- Upright tail surface that keeps a 536 mm long model aeroplane straight and carries its rudder.
- Datum: the foot of the rudder's hinge line, level with the flat seat of the tail boom and 8.5 mm behind the boom's end. The hinge line leans back 27°.
- The seat runs from the boom's end to 77 mm ahead of the datum.
- The tailplane passes through the boom below, its top 5 mm under the seat and its leading edge 46.5 mm ahead of the datum. Ahead of that the boom is solid for 10 mm down, within 4 mm of its middle.
- Rudder: 3.9 mm thick at the hinge; it turns 25° each way on film tabs, 12.5 mm round and 0.1 mm thick, centred 24, 54 and 84 mm up the hinge line.
- Side load of fin and rudder together: 1.6 N, acting 38 mm above the seat.
- Tumbles on grass.
- Yearly need: 20,000.

The side load bends the foot by 1.6 × 38 = 61 N·mm. The foot's last 8 mm overhang the boom's end, so 67.5 mm of it are glued down. That length, about 5 mm thick on average, has a section modulus of some 280 mm³, so the stress is about 0.2 MPa. Solid moulded bead foam stands that and gives way softly in a tumble.

The fin rises 86 mm above the seat. It tapers from 6.4 mm thick at the foot to 4.2 mm at the top, where less load acts, with a round nose and flat faces that meet the rudder at 3.9 mm.

Glue on the seat alone would leave the fin to be lined up by eye. A tab, 22 mm long, 5 mm deep and 3.6 mm thick, sets it upright and straight. It starts 54 mm ahead of the hinge's foot, clear of the tailplane, where the boom is solid.

The hinge edge stands 0.6 mm off the line and opens 3° toward each face. Three sawn slits take the tabs.

CAD program (CadQuery, mm):

```python
"""Fin. x runs forward, y to the left and z up; the brief's datum, the foot of the hinge line, is at (62, 0, 44)."""

import math
import cadquery as cq

HINGE_GAP, HINGE_VEE = 0.6, 3  # half the groove, and how its sides lean
SLIT_D, SLIT_T, SLIT_DEPTH = 16, 0.4, 6.4  # the saw that cuts them, and how far from the hinge's line
RUDDER_FOOT, RUDDER_RAKE = cq.Vector(62, 0, 44), 27
FIN = [  # z, leading edge, trailing edge, thickness
    (44, 138, 35, 6.4), (48, 132, 34, 6.4), (54, 125.5, 33, 6.2), (66, 115, 30, 6), (82, 101, 25, 5.6), (106, 76, 12.5, 5.2), (120, 61, 2.5, 4.8), (126, 50, 0, 4.6), (129, 37, 3, 4.4), (130, 27, 8, 4.2)]
FIN_TAB = (116, 138, 5, 3.6)  # from, to, depth, thickness
HINGE_T, FLAT = 3.9, 6  # tail surfaces: thickness at the hinge, and how far their flat faces run on ahead of it
WEDGE = 1  # each face closes by this angle only, which leaves a trailing edge that the foam fills
TABS = [-24, -54, -84]  # along the hinge, the first beside the horn
LEFT = cq.Vector(0, 1, 0)


def tan(degrees):
    return math.tan(math.radians(degrees))


def even(rows, count, measure):
    """Rows at even steps, on curves that pass through the given ones and never overshoot them."""
    steps = [math.dist([a[k] for k in measure], [b[k] for k in measure]) for a, b in zip(rows, rows[1:])]
    rates = [[(v - u) / h for u, v in zip(a, b)] for a, b, h in zip(rows, rows[1:], steps)]
    slopes = [rates[0], *([2 * p * q / (p + q) if p * q > 0 else 0 for p, q in zip(a, b)] for a, b in zip(rates, rates[1:])), rates[-1]]
    out = []
    for i in range(count):
        s, k = i * sum(steps) / (count - 1), 0
        while k < len(steps) - 1 and s > steps[k]:
            s, k = s - steps[k], k + 1
        t, h = s / steps[k], steps[k]
        out.append([(1 + 2 * t) * (1 - t) ** 2 * a + t * (1 - t) ** 2 * h * p + t * t * (3 - 2 * t) * b + t * t * (t - 1) * h * q
                    for a, b, p, q in zip(rows[k], rows[k + 1], slopes[k], slopes[k + 1])])
    return out


RUDDER_AXIS = cq.Vector(-tan(RUDDER_RAKE), 0, 1).normalized()
RUDDER_FORE = LEFT.cross(RUDDER_AXIS)
RUDDER_HINGE = cq.Plane(origin=RUDDER_FOOT, xDir=RUDDER_FORE, normal=LEFT)
RUDDER_SECTION = cq.Plane(origin=RUDDER_FOOT, xDir=RUDDER_FORE, normal=RUDDER_AXIS)


def rudder_line(z):
    return RUDDER_FOOT.x - (z - RUDDER_FOOT.z) * tan(RUDDER_RAKE)


def behind_hinge():
    """All that lies behind the fixed side of the hinge's groove. The groove widens to both faces."""
    near, far = HINGE_GAP, HINGE_GAP + 10 * tan(HINGE_VEE)
    return (
        cq.Workplane(RUDDER_SECTION)
        .polyline([(far, 10), (near, 0), (far, -10), (-60, -10), (-60, 10)])
        .close()
        .extrude(130, both=True)
    )


def slits():
    """Where the hinge's tabs are let into its fixed edge."""
    x = SLIT_DEPTH - SLIT_D / 2
    return (
        cq.Workplane(RUDDER_HINGE)
        .pushPoints([(x, y) for y in TABS])
        .circle(SLIT_D / 2)
        .extrude(SLIT_T / 2, both=True)
    )


def foil(place, lead, hinge, trail, thick, rake=0):
    """A tail surface's section: a round nose, then two flat faces that close toward the trailing edge. place(x, across) gives the point."""
    half = lambda x: HINGE_T / 2 + (x - hinge) * tan(WEDGE) * math.cos(math.radians(rake))
    run = FLAT / math.cos(math.radians(rake))
    start = hinge + run * math.tanh(((lead - hinge) / run - 0.5) / 2)
    crown = max(thick / 2, half(start))
    shape = [(0.35, half(start) + 0.9 * (crown - half(start))), (0.62, 0.97 * crown), (0.86, 0.8 * crown), (0.97, 0.46 * crown)]
    side = lambda s: [place(start, s * half(start)), *(place(start + u * (lead - start), s * h) for u, h in shape)]
    spots = [1, *(math.sqrt(1 - u) for u, _ in shape)]
    nose = cq.Edge.makeSpline([*side(1), place(lead, 0), *side(-1)[::-1]], parameters=[*(-s for s in spots), 0, *spots[::-1]])
    flats = cq.Wire.makePolygon([side(-1)[0], place(trail, -half(trail)), place(trail, half(trail)), side(1)[0]])
    return cq.Wire.assembleEdges([nose, *flats.Edges()])


def fin_skin():
    return cq.Solid.makeLoft([
        foil(lambda x, h: cq.Vector(x, h, z), lead, rudder_line(z), trail, t, RUDDER_RAKE)
        for z, lead, trail, t in even(FIN, 22, (0, 1))
    ])


def fin_moulding():
    x0, x1, depth, thick = FIN_TAB
    tab = cq.Workplane("XY", origin=(x0, 0, RUDDER_FOOT.z - depth)).box(x1 - x0, thick, depth, centered=(False, True, False))
    return cq.Workplane(obj=fin_skin()).cut(behind_hinge()).union(tab)


result = fin_moulding().cut(slits())
```
